- Body and pressure wall of a 32 mm bore air cylinder; 50,000 a year. Datum: front face on the bore's axis, x to the rear.
- Front: a collar with a 33.9 mm rim, 4.9 mm long, and an O-ring 31 x 1.5. The cover's two M6 screws enter 11 mm.
- Piston: its face stops at x = 7.0. Its seal is 32.6 mm across when free and must pass no sharp hole. At home its wear ring ends at x = 66.2.
- Rear: a disc, 32.9 x 3.5 mm, with an O-ring 31 x 1 round it as gasket, front face at x = 67.5 ±0.1; its rim gets swaged out to 34.4 mm.
- Machine: M5 screws on a 34 mm square, one diagonal; the cover has the other. Two G1/8 fittings on top, studs to 6 mm.
- 4 mm round sensors clamp outside and must sense the piston's magnet.
- 1.0 MPa; 855 N on the disc, plus 0.15 J blows. Grit, oil mist.
- Room: 50 wide, 55 high, 80 long.

The outside is the same all along, so I extrude it in aluminium 6063, which also lets the magnet's field through. Lobes of 5.5 mm radius round the bolt square give 45 mm. A 14 mm rib carries the ports, and eight 4.3 mm grooves with 3 mm mouths take sensors.

After sawing, the ports are drilled and tapped before the tube is bored, so that the boring bar takes their burrs away. Hard anodising gives the seal its running surface.

Behind the 34 mm collar seat, a 33 mm relief lets the free seal pass the front air hole, and a 20 degree cone squeezes it into the bore. Two rear air holes reach x = 67, so they stay partly open behind the wear ring.

The disc rests on a step. The 34.4 mm groove holds its rim on a 74 mm² ledge: 855 N is 12 MPa. The 1.7 mm of wall between a side groove and the collar's seat sees 10 MPa.

The part in build123d (millimetres):

```python
"""Tube."""

from build123d import *

BORE = 32
STROKE = 50
SECTION = 45
BOLT_SQUARE = 34
LOBE_R = (SECTION - BOLT_SQUARE) / 2
LOBE_END = 14.7  # from the centre line to where a lobe falls away at 45 degrees
FLAT = 20.5  # from the axis to the side and bottom flats
SHELF = 21.5  # from the axis to the shelves beside the rib
RIB_TOP = SECTION / 2 + 4.5
RIB_W, RIB_FOOT_W = 14, 14.4
CORNER_R, LIP_R = 0.5, 0.25
GROOVE_D, GROOVE_MOUTH = 4.3, 3
TOP_GROOVE = (10.2, 19.5)  # off the centre line, out from the axis
SIDE_GROOVE = (9.9, 18.4)
TUBE_L = 23 + STROKE
SEAT_D, COLLAR_SEAT_L = 34, 5  # for the collar
SEAT_LEAD = (1.2, 0.4)  # lead-in for the gasket: long, deep
RELIEF_D, RELIEF_L = 33, 2.3  # behind the seat; wider than the free piston seal, which so passes the front drilling untouched
BORE_LEAD_L = 1.4  # 20 degree cone from the relief into the bore
REAR_SEAT_D, REAR_RECESS = 33, 2  # the recess in the rear face
REAR_LEAD = (0.7, 0.3)  # lead-in for the rear gasket: long, deep
SWAGE_D, SWAGE_W, SWAGE_CONE_L = 34.4, 0.4, 1.2  # saw-tooth groove under the recess; its cone leads the rear gasket on
BREAK = 0.3  # chamfer on edges that lead a piece in
SEAM = 0.2  # chamfer round both ends; in front it marks the seam to the cover
BOLT_HOLE_D, COUNTERBORE_D, COUNTERBORE_L = 5.5, 9, 7  # for ISO 4762 M5 mounting screws
PORT_D = 9.728
PORT_CORE_D = 8.8
PORT_THREAD_L, PORT_L, PORT_MOUTH_D = 7.5, 8.9, 10.4
PORT_X = (10, TUBE_L - 7.5)
AIR_HOLE_D = 2
AIR_HOLES = [(PORT_X[0] - 3.3, 0), *[(PORT_X[1] + 0.5, side * 1.6) for side in (1, -1)]]  # (x, y); the rear pair opens behind the wear ring
DISC_T = 3.5
REAR_SEAT_L = REAR_RECESS + DISC_T
SCREW_D = 6
SCREW_PITCH = 1
SCREW_THREAD_L = 14  # in the tube
BOLT = BOLT_SQUARE / 2
OPEN_CORNERS = [(BOLT, BOLT), (-BOLT, -BOLT)]  # (y, z)
SCREW_CORNERS = [(-BOLT, BOLT), (BOLT, -BOLT)]
ALONG_X = dict(rotation=(0, 90, 0), align=(Align.CENTER, Align.CENTER, Align.MIN))


def half_section(*points):
    """A closed outline through (x, diameter) points, to be revolved about X."""
    with BuildSketch() as sketch:
        with BuildLine():
            Polyline([(x, d / 2) for x, d in points], close=True)
        make_face()
    return sketch.sketch


def groove_places():
    """The eight switch grooves; each opens along its own x."""
    places = []
    for angle, (off, out) in ((90, TOP_GROOVE), (0, SIDE_GROOVE), (180, SIDE_GROOVE), (270, SIDE_GROOVE)):
        places += [Rot(0, 0, angle) * Pos(out, side * off) for side in (1, -1)]
    return places


def extrusion_outline(groove_d, mouth, blend=None):
    """The outside of the extrusion, seen along the bore: four lobes, the port rib and the grooves."""
    half = SECTION / 2
    side_end, shelf_end = LOBE_END - (half - FLAT), LOBE_END - (half - SHELF)
    foot = [(RIB_FOOT_W / 2, SHELF + blend[1]), (RIB_FOOT_W / 2 + blend[0], SHELF)] if blend else [(RIB_FOOT_W / 2, SHELF)]
    right = [(RIB_W / 2, RIB_TOP), *foot, (shelf_end, SHELF), (LOBE_END, half), (half, half), (half, LOBE_END),
             (FLAT, side_end), (FLAT, -side_end), (half, -LOBE_END), (half, -half), (LOBE_END, -half), (side_end, -FLAT)]
    with BuildSketch() as sketch:
        Polygon(*right[::-1], *[(-y, z) for y, z in right], align=None)
        fillet([v for v in sketch.vertices() if min(abs(v.X), abs(v.Y)) < half - 0.1], CORNER_R)
        fillet([v for v in sketch.vertices() if min(abs(v.X), abs(v.Y)) > half - 0.1], LOBE_R)
        with Locations(*groove_places()):
            Circle(groove_d / 2, mode=Mode.SUBTRACT)
            Rectangle(groove_d, mouth, align=(Align.MIN, Align.CENTER), mode=Mode.SUBTRACT)
        edges = sketch.face().outer_wire().order_edges()
        sharp = [a @ 1 for a, b in zip(edges, [*edges[1:], edges[0]]) if (a % 1).get_angle(b % 0) > 5]
        fillet([v for v in sketch.vertices() if any((Vector(v) - p).length < 1e-4 for p in sharp)], LIP_R)
    return sketch.sketch


with BuildPart() as tube:
    extrude(Plane.YZ * extrusion_outline(GROOVE_D, GROOVE_MOUTH), TUBE_L, dir=(1, 0, 0))
    chamfer(tube.faces().filter_by(Axis.X).edges(), SEAM)
    # Bore, with the collar's seat and the seal's lead-in in front, and the disc's seat and swage groove behind
    cone, step, ledge = COLLAR_SEAT_L + RELIEF_L, TUBE_L - REAR_SEAT_L, TUBE_L - REAR_RECESS
    revolve(half_section(
        (0, 0), (0, SEAT_D + 2 * SEAT_LEAD[1]), (SEAT_LEAD[0], SEAT_D), (COLLAR_SEAT_L, SEAT_D),
        (COLLAR_SEAT_L, RELIEF_D), (cone, RELIEF_D), (cone + BORE_LEAD_L, BORE), (step, BORE), (step, REAR_SEAT_D),
        (ledge - SWAGE_W - SWAGE_CONE_L, REAR_SEAT_D), (ledge - SWAGE_W, SWAGE_D), (ledge, SWAGE_D), (ledge, REAR_SEAT_D),
        (TUBE_L - REAR_LEAD[0], REAR_SEAT_D), (TUBE_L, REAR_SEAT_D + 2 * REAR_LEAD[1]), (TUBE_L, 0)), Axis.X, mode=Mode.SUBTRACT)
    # Corner holes, counterbored at the rear; two are tapped for the cover
    with Locations(Plane.YZ.offset(TUBE_L)):
        with Locations(*OPEN_CORNERS):
            CounterBoreHole(BOLT_HOLE_D / 2, COUNTERBORE_D / 2, COUNTERBORE_L)
        with Locations(*SCREW_CORNERS):
            CounterBoreHole((SCREW_D - SCREW_PITCH) / 2, COUNTERBORE_D / 2, COUNTERBORE_L)
    with Locations(*[(0, y, z) for y, z in SCREW_CORNERS]):
        Cylinder(SCREW_D / 2, SCREW_THREAD_L, **ALONG_X, mode=Mode.SUBTRACT)
        Cone(SCREW_D / 2 + BREAK, SCREW_D / 2, BREAK, **ALONG_X, mode=Mode.SUBTRACT)
    # Ports, and the drillings from their floors into the chambers
    with Locations(*[(x, 0, RIB_TOP) for x in PORT_X]):
        CounterSinkHole(PORT_D / 2, PORT_MOUTH_D / 2, PORT_THREAD_L, 90)
        Hole(PORT_CORE_D / 2, PORT_L)
    with Locations(*[(x, y, RIB_TOP) for x, y in AIR_HOLES]):
        Hole(AIR_HOLE_D / 2, RIB_TOP - BORE / 4)

result = tube.part
```
